This is the rear half of a heavy robot's forearm. From its rear joint face, the front joint face lies 481 mm ahead on the same axis. Both neighbours have flanges of 230 mm with a 170 mm H7 recess, 7 mm deep; the rear one has sixteen M10 threads on a 210 mm circle, and the front one is bolted on with sixteen M10 screws on the same circle. On both circles the top lies midway between two screws. A diamond pin, 100 mm above the axis, sets the angle of each joint: the rear neighbour's stands out by 10 mm with an 8 mm head, and the front neighbour has an 8 mm H7 hole for the head of one whose 6 mm shank is pressed into this part. A drive shaft of 60 mm turns inside. The rear joint carries about 11 kN m of bending at rest, with 500 kg on the robot's hand, and up to 5 kN m of twist. A tool hose must be clamped on top, 329 mm ahead. It works in dust and hose water, and 60 are made a year.

Bending sizes the tube. With 188 mm outside and a 160 mm bore, the section modulus is 310,000 mm³, so 11 kN m gives 35 MPa. That leaves room for acceleration and for casting scatter, and the 14 mm wall is easy to pour.

It is ductile iron, cast lying round a plain core. The bore stays as cast, since the shaft inside clears it by 50 mm all round.

Each end has a turned spigot, 6 mm long and 169.86 mm across, that centres the joint. The rear flange is thin enough for M10 x 40 screws, and a land is turned for their heads. The front flange is thicker, because it holds the threads for the next joint, and it flares out of the tube without a sharp corner. A cast boss on top has an M8 thread, 16 mm deep, for the hose clamp's screw; a blank boss would give the clamp no hold. The drill stops 10 mm short of the bore, so no water gets in there.

CAD program (CadQuery, mm):

```python
"""Rear tube. x runs forward along the forearm and z up; the rear joint face is at x = 210, and the tube's axis at z = 230."""

import math
import cadquery as cq

RISE = 230
SPOT = 1.5  # depth of the spot face under a screw's head on cast skin
PITCH = {8: 1.25, 10: 1.5}
TAP_DRILL = {8: 6.8, 10: 8.5}
CLEAR = {10: 11}
POINT = 0.3

BARREL_BORE = 160
SPLIT_1 = 210
SPLIT_2 = 691
FLANGE_D = 230
FOREARM_D = 188
FOREARM_PILOT = 170
PILOT_R = (FOREARM_PILOT - 0.14) / 2  # a spigot that slides into its seat
SPIGOT_L = 6
BOLT_PCD = 210
PIN_R = 100
HOSE_X, HOSE_TOP = 539, 112  # the boss for the hose's clamp, and its top's height over the axis


def tapped(holes, m, depth):
    """Blind tapped holes at the workplane's points, with the tap drill's run-out below the thread."""
    thread = holes.circle(m / 2).extrude(-depth)
    return thread.union(holes.circle(TAP_DRILL[m] / 2).extrude(-(depth + 3 * PITCH[m])))


def reamed(body, x, way, d, depth):
    """Cuts a blind dowel hole that runs from x along the tube, way = 1 forward or -1 back."""
    drill = d - 0.2
    z = RISE + PIN_R
    along = cq.Vector(way, 0, 0)
    hole = cq.Solid.makeCylinder(d / 2, depth, cq.Vector(x, 0, z), along)
    point = cq.Solid.makeCone(drill / 2, 0, POINT * drill, cq.Vector(x + way * depth, 0, z), along)
    return body.cut(cq.Workplane(obj=hole)).cut(cq.Workplane(obj=point))


# A forearm tube's outside, bore, flanges and spigots
back = SPLIT_1 + 20  # cast back of the rear flange
land = FOREARM_D / 2 + 2.5  # inner radius of the seat for the screws' heads
r = FOREARM_D / 2
tube = (
    cq.Workplane("XZ", origin=(0, 0, RISE))
    .moveTo(SPLIT_1 - SPIGOT_L, BARREL_BORE / 2)
    .lineTo(SPLIT_1 - SPIGOT_L, PILOT_R - 1)
    .lineTo(SPLIT_1 - SPIGOT_L + 1, PILOT_R)
    .lineTo(SPLIT_1, PILOT_R)
    .lineTo(SPLIT_1, FLANGE_D / 2)
    .lineTo(back - SPOT, FLANGE_D / 2)
    .lineTo(back - SPOT, land)
    .lineTo(back, land)
    .lineTo(back, r + 2)
    .threePointArc((back + 2 - math.sqrt(2), r + 2 - math.sqrt(2)), (back + 2, r))
    .lineTo(632, r)
    .lineTo(657, FLANGE_D / 2)
    .lineTo(SPLIT_2, FLANGE_D / 2)
    .lineTo(SPLIT_2, PILOT_R)
    .lineTo(SPLIT_2 + SPIGOT_L - 1, PILOT_R)
    .lineTo(SPLIT_2 + SPIGOT_L, PILOT_R - 1)
    .lineTo(SPLIT_2 + SPIGOT_L, BARREL_BORE / 2)
    .close()
    .revolve(360, (0, 0, 0), (1, 0, 0))
)
tube = tube.edges(cq.selectors.NearestToPointSelector((632, 0, RISE))).fillet(20)
tube = tube.edges(cq.selectors.NearestToPointSelector((657, 0, RISE))).fillet(8)

# The boss for a tool hose's clamp
boss = cq.Solid.makeCone(12, 10, HOSE_TOP - 85, cq.Vector(HOSE_X, 0, RISE + 85), cq.Vector(0, 0, 1))
tube = tube.union(cq.Workplane(obj=boss).faces(">Z").edges().fillet(2))
tube = tube.cut(tapped(cq.Workplane("XY", origin=(HOSE_X, 0, RISE + HOSE_TOP)), 8, 16))

# Rear joint: clearance holes and a dowel
tube = tube.cut(
    cq.Workplane("YZ", origin=(SPLIT_1, 0, RISE))
    .polarArray(BOLT_PCD / 2, 11.25, 360, 16)
    .circle(CLEAR[10] / 2)
    .extrude(20)
)
tube = reamed(tube, SPLIT_1, 1, 8, 11)

# Front joint: tapped holes and a diamond pin
tube = tube.cut(
    tapped(cq.Workplane("YZ", origin=(SPLIT_2, 0, RISE)).polarArray(BOLT_PCD / 2, 11.25, 360, 16), 10, 22)
)
tube = reamed(tube, SPLIT_2, -1, 6, 10)

result = tube
```
